This is the turning output of a robot's wrist joint. Datum: the reducer's output face, z toward the next link, angles anticlockwise seen from the reducer.

- Reducer: output ring Ø49.96, bore 36.4, to be centred; eight M3 screws on a 44 mm circle from 0°. Its grease must stay in.
- Next link: Ø64 seat from z = 4 to 18, and hollow behind it for at least 3 mm more, Ø50 wide. Eight radial M2.5 screws at z = 7.15, from 22.5°; one at z = 15, 0°.
- A 64 × 70 × 3 lip seal runs on this part from z = −1 to 2.
- A steel wire tube, Ø13.04 at its seat, is pressed in on the axis.
- On the link's side, three wires need a free round space about 50 mm wide and 12 deep for a slack turn. Their anchor takes one M2.5 screw at radius 23.1, at −22.5°.
- Peak torque: 28 N m.
- Quantity: 1,800 a year.

A rubber lip rubs on the outside for the joint's whole life and small threads sit in its wall, so the material is C45 steel, turned and blackened.

The section is a web with a rim on both sides. Toward the reducer, a 3 mm skirt bored to Ø50 centres the output ring. Toward the link, a Ø53 cup 13 mm deep holds the slack turn. That leaves a 5.5 mm wall, or twelve turns of M2.5 thread. The eight M3 heads stand 3 mm into the cup and leave 10 mm of its depth free; the slack turn finds the other 2 mm in the link's hollow. The outside is Ø63.96 over its full length and serves both the seal and the link's seat.

The web is 5 mm thick. At 28 N m its eight screws carry 28 / (8 × 0.022) = 160 N each.

Grease is held by a 1 mm O-ring in a face groove, Ø36 to Ø39 and 0.75 deep, which squeezes it by a quarter. The groove lies inside the screw circle, so no screw hole needs sealing.

The model, in CadQuery:

```python
"""Small output flange, in the joint's frame: the reducer's output face lies at z = -42.5, and z points away from the next link. Angles are the brief's."""

import cadquery as cq

CLEARANCE = {2: 2.2, 2.5: 2.7, 3: 3.4}
CSK_HEAD = {2.5: 5.6, 3: 6.72}
LEAD_IN = 0.5
SLIP = 0.04

tube_d = 12
nose = 44.5
lip = 7
gap = 2
seat_d = 64
seat = 14
cup_d = 53
screw = 2.5
screws = 8
spline_d = 50
flex_d = 36
output_circle = 44
output_screws = 8

LOCATING, LOCATING_BEHIND = 2.5, 4  # the locating screw lies behind the band; the others under it
WEB = 5
SKIRT_HEIGHT = 3
O_RING_GROOVES = {1: (1.5, 0.75), 1.5: (2, 1.15)}  # by cord: width and depth, for a squeeze of a quarter and a fill of three quarters
ANCHOR_INSET = 3.4

output = nose + gap
spline_z = 2 - nose
spline_o_ring = (min(flex_d + 2, output_circle - 7), 1)  # bore and cord; lies inside the screw circle
screw_z = -CSK_HEAD[screw] / 2 - 0.35


def anchor_screws(face):
    """Two places half a turn apart, each between two of the output screws and outside the O-ring. The anchor takes the first; the second stays empty."""
    return face.polarArray(cup_d / 2 - ANCHOR_INSET, -180 / output_screws, 360, 2)


def o_ring_groove(bore, cord):
    """Inner and outer diameter, and depth, of a groove in a face; the grease presses the ring against its outer wall."""
    width, depth = O_RING_GROOVES[cord]
    return bore + 2 * cord - 2 * width, bore + 2 * cord, depth


def spigot_hole(d, angle, z):
    """A radial hole through the spigot's wall, from the outside inward."""
    return (
        cq.Workplane("YZ", origin=(seat_d / 2, 0, z))
        .circle(d / 2)
        .extrude(-((seat_d - cup_d) / 2 + 0.5))
        .rotate((0, 0, 0), (0, 0, 1), angle)
    )


r, end, web, hole = (seat_d - SLIP) / 2, -output - seat, spline_z - WEB, tube_d / 2 + 0.5
skirt = spline_z + SKIRT_HEIGHT
piece = (
    cq.Workplane("XZ")
    .polyline([
        (hole, web + LEAD_IN), (hole + LEAD_IN, web),
        (cup_d / 2, web),
        (cup_d / 2, end + LEAD_IN), (cup_d / 2 + LEAD_IN, end),
        (r - LEAD_IN, end), (r, end + LEAD_IN),
        (r, skirt - LEAD_IN), (r - LEAD_IN, skirt),
        (spline_d / 2 + LEAD_IN, skirt), (spline_d / 2, skirt - LEAD_IN),
        (spline_d / 2, spline_z),
        (hole, spline_z),
    ])
    .close()
    .revolve(360, (0, 0, 0), (0, 1, 0))
)

face = cq.Workplane("XY", origin=(0, 0, spline_z))
inner, outer, depth = o_ring_groove(*spline_o_ring)
piece = piece.cut(face.circle(outer / 2).circle(inner / 2).extrude(-depth))
piece = piece.cut(face.polarArray(output_circle / 2, 0, 360, output_screws).circle(CLEARANCE[3] / 2).extrude(-WEB))
piece = piece.cut(anchor_screws(face).circle(2.5 / 2).extrude(-WEB))

for k in range(screws):
    piece = piece.cut(spigot_hole(screw, 360 * (k + 0.5) / screws, screw_z - output))
piece = piece.cut(spigot_hole(LOCATING, 0, -lip - LOCATING_BEHIND - output))

result = piece
```
